This quill is the tube that feeds a drill press's turning spindle 60 mm down against 1,000 N. Heights z are from its lower end when raised, in mm.

It slides in a 40 bore that starts at z 22; a 39 x 3 rubber ring cushions its return there. The spindle, at most 23.5 thick between bearings, runs in a 6005 at z 0 to 12 and a 6201 at z 129 to 139. The drive sleeve begins at z 142.

The feed pinion (14 teeth, module 1.5, shift 0.3) lies 29.45 from its axis at z 58. A fixed 5.5 dog point at z 34, a quarter turn away, reaches to 17.6 from the axis and stops rotation.

The guard grips a 55 diameter at z 6 to 19, with a bead at z 11 to 14. A drift must reach the spindle's slot at z 48 to 72. Make 10,000 a year.

The quill guides, feeds and houses the spindle in one tube. I turn it from thick-walled C45 tube, cut the rack into its side and grind the outside to 39.95 mm, which leaves 0.05 mm of play in the head.

The 25 mm bore clears the spindle by 0.75 mm and leaves 4.1 mm of wall under the rack's roots. The last root stops 4.5 mm below the upper bearing's seat; carried on past the 32 mm seat, it would leave only 0.6 mm.

At the nose the diameter grows to 55 mm, which leaves about 4 mm round the 47 mm bearing and gives the guard its grip and groove. A 36 mm recess behind that bearing lets the shoulder push on the outer ring only.

The guide groove is 5.6 mm wide and 2.5 mm deep, and runs 1 mm past the stroke at each end. A 30 x 8 mm window goes through both walls for the drift.

CAD program (CadQuery, mm):

```python
"""Quill. Origin: the face of its nose. The rack looks to +x and ends a full wall below the upper seat; the guide groove looks to +y. Both seats are H7"""

from math import cos, pi, radians, sin, tan
import cadquery as cq

PLAY = 0.05
LEAD_IN = 0.5
B6201 = (12, 32, 10)
B6005 = (25, 47, 12)
DOG_POINT = (5.5, 4)
MODULE, PRESSURE_ANGLE = 1.5, 20  # of the rack
PAD_Z = 42
HEAD_Z = 602
GUIDE_H = 12
GUIDE_DEPTH = 2.5
NOSE_Z, STROKE = PAD_Z + 524, 60
QUILL_Z, QUILL_D, QUILL_L, QUILL_BORE, QUILL_NOSE, BUFFER, NOSE_RECESS = 580, 40, 139, 25, (55, 19), (39, 3), (36, 13)
DRIFT = (62, 86)
DRIFT_TURN = 60
DRIFT_WINDOW = (30, 8)
NOSE_L = QUILL_Z - NOSE_Z
GUIDE_GROOVE = (HEAD_Z + GUIDE_H - QUILL_Z - 1, HEAD_Z + GUIDE_H - QUILL_Z + STROKE + 1)
PINION_H = 36
QUILL_MESH, QUILL_TEETH = HEAD_Z + PINION_H - QUILL_Z, range(-1, 15)  # counted from the pinion
GUARD_Z = 586
BEAD_D, BEAD = 53.6, (5, 6.8, 8)  # in the guard's bore: foot, top of the crest, top of the lead-in
NOSE_GROOVE = (BEAD_D - 0.4, (GUARD_Z - QUILL_Z + BEAD[0], GUARD_Z - QUILL_Z + BEAD[2]))


def polar(r, angle, z=0):
    return cq.Vector(r * cos(radians(angle)), r * sin(radians(angle)), z)


def neck(d, zs):
    """A groove round z, down to a diameter."""
    return cq.Workplane("XY", origin=(0, 0, zs[0])).circle(2 * d).circle(d / 2).extrude(zs[1] - zs[0])


def tooth_gap(line, middle, pitch, backlash=0.1):
    """The gap between two rack teeth, as (out, along) points about the pitch line."""
    slope, half = tan(radians(PRESSURE_ANGLE)), (pitch / 2 + backlash) / 2
    floor, mouth = -1.25 * MODULE, 1.1 * MODULE
    return [(line + out, middle + side * (half + out * slope)) for out, side in ((floor, -1), (mouth, -1), (mouth, 1), (floor, 1))]


quill = (
    cq.Workplane("XY")
    .circle(QUILL_NOSE[0] / 2)
    .extrude(QUILL_NOSE[1])
    .edges("%CIRCLE")
    .chamfer(LEAD_IN)
    .faces(">Z")
    .workplane()
    .circle((QUILL_D - PLAY) / 2)
    .extrude(QUILL_L - QUILL_NOSE[1])
    .faces(">Z")
    .edges()
    .chamfer(LEAD_IN)
)
quill = quill.cut(neck(BUFFER[0], (QUILL_NOSE[1], QUILL_NOSE[1] + BUFFER[1])))
quill = quill.cut(neck(*NOSE_GROOVE))  # the guard hangs in it

# the bore and the two bearing seats, each with a lead-in
quill = quill.faces("<Z").workplane(origin=(0, 0, 0)).hole(QUILL_BORE)
quill = quill.faces("<Z").workplane(origin=(0, 0, 0)).hole(B6005[1], B6005[2])
quill = quill.faces("<Z").workplane(origin=(0, 0, 0)).hole(*NOSE_RECESS)
quill = quill.faces("<Z").edges(cq.selectors.RadiusNthSelector(0)).chamfer(LEAD_IN)
quill = quill.faces(">Z").workplane(origin=(0, 0, 0)).hole(B6201[1], B6201[2])
quill = quill.faces(">Z").edges(cq.selectors.RadiusNthSelector(0)).chamfer(LEAD_IN)

rack = cq.Workplane("XZ")
for k in QUILL_TEETH:
    rack = rack.polyline(tooth_gap(QUILL_D / 2 - MODULE, QUILL_MESH + k * pi * MODULE, pi * MODULE)).close()
quill = quill.cut(rack.extrude(QUILL_D / 2, both=True))

groove_w = DOG_POINT[0] + 2 * PLAY
guide_groove = (
    cq.Workplane("XZ", origin=(0, QUILL_D / 2 - GUIDE_DEPTH, 0))
    .center(0, sum(GUIDE_GROOVE) / 2)
    .slot2D(GUIDE_GROOVE[1] - GUIDE_GROOVE[0] + groove_w, groove_w, 90)
    .extrude(-GUIDE_DEPTH)
)
quill = quill.cut(guide_groove)

drift_window = (
    cq.Workplane(cq.Plane((0, 0, sum(DRIFT) / 2 - NOSE_L), (0, 0, 1), polar(1, DRIFT_TURN)))
    .slot2D(*DRIFT_WINDOW)
    .extrude(QUILL_D, both=True)
)
quill = quill.cut(drift_window)

result = quill
```
